Water pipes leave a mould plate at both ends, and hoses tug at them. A clamp at each end keeps the pipe in its channel: 80 a year for 40 moulds.

Measured from the pipe's axis and the plate's end:
- Pipe: 10 mm, in a channel 10.5 mm wide, axis 13 mm below the plate's face.
- Seat for the clamp: 8 mm below the face, level with the pipe's top. It runs from 10 mm below the axis to 21 above it, and 21 mm in from the plate's end, where its corners have a 5 mm radius.
- Thread: M4 in the seat, 14.5 mm above the axis and 8 mm from the end.
- An insulating sheet covers the face, so nothing may stand above it.

A plain bar across the channel is enough: it lies on the seat, touches the pipe's top and shuts it in. It needs no shaped groove, since the channel already holds the pipe on the other three sides.

The bar is 7 mm thick, so it stays 1 mm below the face. It is 30 mm long, from 9.5 mm below the pipe's axis to 20.5 above. Its 16 mm width ends 5 mm short of the seat's inner edge, and so its square corners clear the 5 mm radii there.

One screw holds it, beside the pipe. The hole is 4.5 mm, 9 mm off the bar's middle, and countersunk to 9.4 mm so the M4 head sinks below the surface.

C45 bright flat bar is stocked 16 x 8 mm, not 16 x 7. At 8 mm it would be level with the face, with nothing to spare, so 1 mm is milled off one side of the bar first. Each clamp is then one saw cut and one countersunk hole.

The model, in build123d:

```python
"""Pipe clamp. The origin is the middle of its underside; the pipe's axis runs along x, at y = -5.5 and z = -5."""

from collections import namedtuple
from math import radians, tan
from build123d import *

FRONT = (0, 0, 1)
TOP = (0, 1, 0)
BOTTOM = (0, -1, 0)
FAR = (1, 0, 0)
THREADS = {"M4": (4, 0.7, 3.3), "M5": (5, 0.8, 4.2), "M6": (6, 1, 5), "M8": (8, 1.25, 6.8), "M8x1": (8, 1, 7),
           "M10": (10, 1.5, 8.5), "M12": (12, 1.75, 10.2), "M16": (16, 2, 14), "M20x1.5": (20, 1.5, 18.5),
           "M30x1.5": (30, 1.5, 28.5), "R1/8": (9.73, 0.907, 8.8), "R1/4": (13.16, 1.337, 11.8), "R3/8": (16.66, 1.337, 15)}
Holes = namedtuple("Holes", "name side places d depth thread tapped cbore csink flat reamed",
                   defaults=(None, 0, None, 0, False, False))
CLAMP = (16, 30, 7)
CLAMP_V = 5.5
CLAMP_SCREW_V = 14.5
CLAMP_HOLES = [Holes("screw", FRONT, [(0, CLAMP_SCREW_V - CLAMP_V, CLAMP[2])], 4.5, CLAMP[2], csink=9.4)]
UP = (Align.CENTER, Align.CENTER, Align.MIN)
DOWN = (Align.CENTER, Align.CENTER, Align.MAX)


def facing(point, side):
    """A place whose z points to that side and whose y points up, where it can."""
    across = FAR if side in (TOP, BOTTOM) else Vector(TOP).cross(Vector(side))
    return Plane(point, across, side).location


def drill(rows):
    """Cuts holes into the piece that is being built."""
    for hole in rows:
        with Locations(*[facing(point, hole.side) for point in hole.places]):
            Cylinder(hole.d / 2, hole.depth, align=DOWN, mode=Mode.SUBTRACT)
            if not hole.flat:
                with Locations((0, 0, -hole.depth)):
                    Cone(0, hole.d / 2, hole.d / 2 * tan(radians(20)), align=DOWN, mode=Mode.SUBTRACT)
            if hole.thread:
                Cylinder(THREADS[hole.thread][0] / 2, hole.tapped, align=DOWN, mode=Mode.SUBTRACT)
            if hole.cbore:
                Cylinder(hole.cbore[0] / 2, hole.cbore[1], align=DOWN, mode=Mode.SUBTRACT)
            if hole.csink:
                Cone(0, hole.csink / 2, hole.csink / 2, align=DOWN, mode=Mode.SUBTRACT)


with BuildPart() as clamp:
    Box(*CLAMP, align=UP)
    drill(CLAMP_HOLES)

result = clamp.part
```
